A drop-out fuseholder hangs and swings in this part, and a line worker lifts it out with a stick when it is about 135 degrees open. From the axis of the holder's 12 mm journals, which span 64 mm, a 25 mm wide steel bar ends 51 mm behind with its underside 45.5 mm above and an M8 bolt 63 mm behind; a 30 x 4 mm copper strap is clamped below on the same bolt, the holder's lifting eye, 23 mm wide, rises to 47 mm, and beside the journals the holder has legs 46.5 mm across and rims of 12.5 mm radius, 53 mm across. Contact strips push the holder forward with 220 N, recoil must not lift it out in the first 55 degrees, its fall must end at 150 degrees with an estimated 23 N m peak, and 30,000 a year work outdoors unattended for decades.

The holder must lift out easily when open, yet stay in when the fuse fires. The journals therefore lie in 12.6 mm pockets that open upward behind tall horns. The horns' tips widen inside by 2 mm on each side to guide the holder in. Pads on the cheeks reach over the holder's rims with 0.7 mm of clearance and catch it on recoil, until the rims have turned out from under them.

Pockets, pads and stop lugs would waste much metal if milled, so the part is investment cast, with mostly 4 mm walls. Brass needs no coating that would wear off in the pockets.

Lips 2 mm high round the steel bar keep the hinge from turning on its one bolt. A 28 mm window in the roof clears the lifting eye.

The lugs are the weak spot. Between its rounded edges each meets a leg on about 11 mm², with a lever of 8.9 mm about the axis: 23,000 / (2 x 8.9 x 11.3) = 114 MPa, close to the brass's proof stress. A drop test must show that they bed in and stop yielding.

The model, in CadQuery:

```python
"""Hinge."""

import math

import cadquery as cq

BOLT_X = 53
JOURNAL_X = 116
BOLT_HOLE = 9
CAST_FILLET = 0.5
KEY_PLAY, KEY_T, KEY_H = 0.3, 3, 2  # lips that keep a piece from turning on its one bolt
INSERT_W = 25
INSERT_END = 65
HINGE_W, HINGE_NECK_W, HINGE_WALL, HINGE_ROUND = 62, 40, 4, 5
HINGE_BACK, HINGE_FLARE, HINGE_FRONT, ROOF_FRONT, ROOF_Z, PAD_H = -72, -51, 15, -11, 43.5, 2
WINDOW_FROM, WINDOW_W, WINDOW_ROUND = -46, 28, 3
JOURNAL_D = 12
POCKET_W = 12.6
LIP_X = 6
HORN_Z = 29
POCKET_Z = (POCKET_W - JOURNAL_D) / 2
CHEEK = [(HINGE_BACK, 50, 0), (ROOF_FRONT, 50, 0), (ROOF_FRONT, 36, 20), (-8, 4, 0), (-POCKET_W / 2, POCKET_Z, 0), (LIP_X, POCKET_Z, 0),
         (LIP_X, 10, 2), (9, 15, 2), (11, HORN_Z, 1), (14, HORN_Z, 1), (HINGE_FRONT, 4, 30), (13, -19, 5), (-2, -23, 6),
         (-45, 23, 6), (HINGE_FLARE, 26.5, 0), (HINGE_BACK, 37, 0)]
RIB, RIB_W, RIB_H = [(-46, 32), (-6, -10)], 3, 1
GUARD_BACK, GUARD_TOP, GUARD_R, GUARD_H = -22, 14, 13.2, 3  # a pad in each cheek stiffens the pocket, and hooks over the holder's rim
LUG_FACE, LUG_BACK, LUG_BOTTOM, LUG_H = (7, 10.5), 6.5, -15, 7.5  # the lugs stop the swing
LEAD_IN_L, LEAD_IN = 10, 2  # the horns taper inside
SWING = 150
SHOULDER_AT, SHOULDER_LEAN = 11.5, 15  # the legs' front faces meet the hinge's lugs


def turned(point, angle):
    """A point of a side view, turned clockwise about the origin."""
    x, y = point
    c, s = math.cos(math.radians(angle)), math.sin(math.radians(angle))
    return x * c + y * s, y * c - x * s


def rounded(corners):
    """A sketch from corners given as (x, y, radius)."""
    points = [c[:2] for c in corners]
    sketch = cq.Sketch().polygon(points + points[:1])
    for x, y, radius in corners:
        if radius:
            sketch = sketch.reset().vertices(cq.NearestToPointSelector((x, y, 0))).fillet(radius)
    return sketch.reset()


LUG = [turned((-SHOULDER_AT, along), SHOULDER_LEAN + SWING) for along in LUG_FACE]


def both_sides(half):
    """A whole outline from its half at +y."""
    return half + [(x, -y) for x, y in reversed(half)]


def hinge_block(inset, beyond, radius):
    """The hinge's block with a rounded top, or that of its hollow."""
    neck, wide = HINGE_NECK_W / 2 - inset, HINGE_W / 2 - inset
    half = [(HINGE_BACK - beyond, neck), (HINGE_BACK, neck), (HINGE_FLARE, wide), (HINGE_FRONT + beyond, wide)]
    return (
        cq.Workplane("XY", origin=(0, 0, ROOF_Z - inset))
        .polyline(both_sides(half)).close()
        .extrude(-2 * ROOF_Z)
        .faces(">Z").edges().fillet(radius)
    )


def hinge_lead_in():
    """The room that widens between the horns' tips."""
    inside = HINGE_W / 2 - HINGE_WALL
    half = [(HORN_Z - LEAD_IN_L, inside), (HORN_Z, inside + LEAD_IN), (2 * ROOF_Z, inside + LEAD_IN)]
    return cq.Workplane("YZ").polyline([(y, z) for z, y in both_sides(half)]).close().extrude(2 * HINGE_FRONT)


seat_l, seat_w = INSERT_END - JOURNAL_X - HINGE_BACK + 2 * KEY_PLAY, INSERT_W + 2 * KEY_PLAY
sill = LUG[0][1]
cheek_inside = cq.Workplane("XZ", origin=(0, HINGE_W / 2 - HINGE_WALL, 0))
guard = (
    cheek_inside
    .moveTo(GUARD_BACK, GUARD_TOP)
    .lineTo(0, GUARD_TOP)
    .lineTo(0, GUARD_R)
    .threePointArc((-GUARD_R, 0), (-math.sqrt(GUARD_R**2 - sill**2), sill))
    .lineTo(HINGE_FRONT, sill)
    .lineTo(HINGE_FRONT, -ROOF_Z)
    .lineTo(GUARD_BACK, -ROOF_Z)
    .close()
    .extrude(GUARD_H)
)
lug = cheek_inside.placeSketch(
    rounded([(*LUG[0], CAST_FILLET), (*LUG[1], CAST_FILLET), (LUG[0][0], LUG_BOTTOM, 2), (LUG_BACK, LUG_BOTTOM, 2), (LUG_BACK, sill, 0)])
).extrude(LUG_H)

hinge = hinge_block(0, 5, HINGE_ROUND).cut(hinge_block(HINGE_WALL, 10, 1))
for pad in (guard, lug):
    hinge = hinge.union(pad).union(pad.mirror("XZ"))
hinge = hinge.intersect(cq.Workplane("XZ").placeSketch(rounded(CHEEK)).extrude(HINGE_W, both=True))
hinge = hinge.cut(cq.Workplane("XZ", origin=(0, 0, POCKET_Z)).circle(POCKET_W / 2).extrude(HINGE_W, both=True))

(x0, z0), (x1, z1) = RIB
rib = (
    cq.Workplane("XZ", origin=(0, -HINGE_W / 2, 0))
    .center((x0 + x1) / 2, (z0 + z1) / 2)
    .slot2D(math.dist(*RIB) + RIB_W, RIB_W, math.degrees(math.atan2(z1 - z0, x1 - x0)))
    .extrude(RIB_H)
)
hinge = hinge.union(rib).union(rib.mirror("XZ")).cut(hinge_lead_in())

# pad with lips round the steel bar
hinge = hinge.union(
    cq.Workplane("XY", origin=(HINGE_BACK, 0, ROOF_Z - PAD_H))
    .box(seat_l + KEY_T, seat_w + 2 * KEY_T, 2 * PAD_H + KEY_H, centered=(False, True, False))
)
hinge = hinge.cut(
    cq.Workplane("XY", origin=(HINGE_BACK, 0, ROOF_Z + PAD_H))
    .box(seat_l, seat_w, KEY_H, centered=(False, True, False))
)

# window for the lifting eye
hinge = hinge.cut(
    cq.Workplane("XY", origin=(0, 0, ROOF_Z))
    .rect(-2 * WINDOW_FROM, WINDOW_W)
    .extrude(-HINGE_WALL)
    .edges("|Z").fillet(WINDOW_ROUND)
)
hinge = hinge.cut(
    cq.Workplane("XY", origin=(BOLT_X - JOURNAL_X, 0, ROOF_Z)).circle(BOLT_HOLE / 2).extrude(ROOF_Z, both=True)
)

result = hinge
```
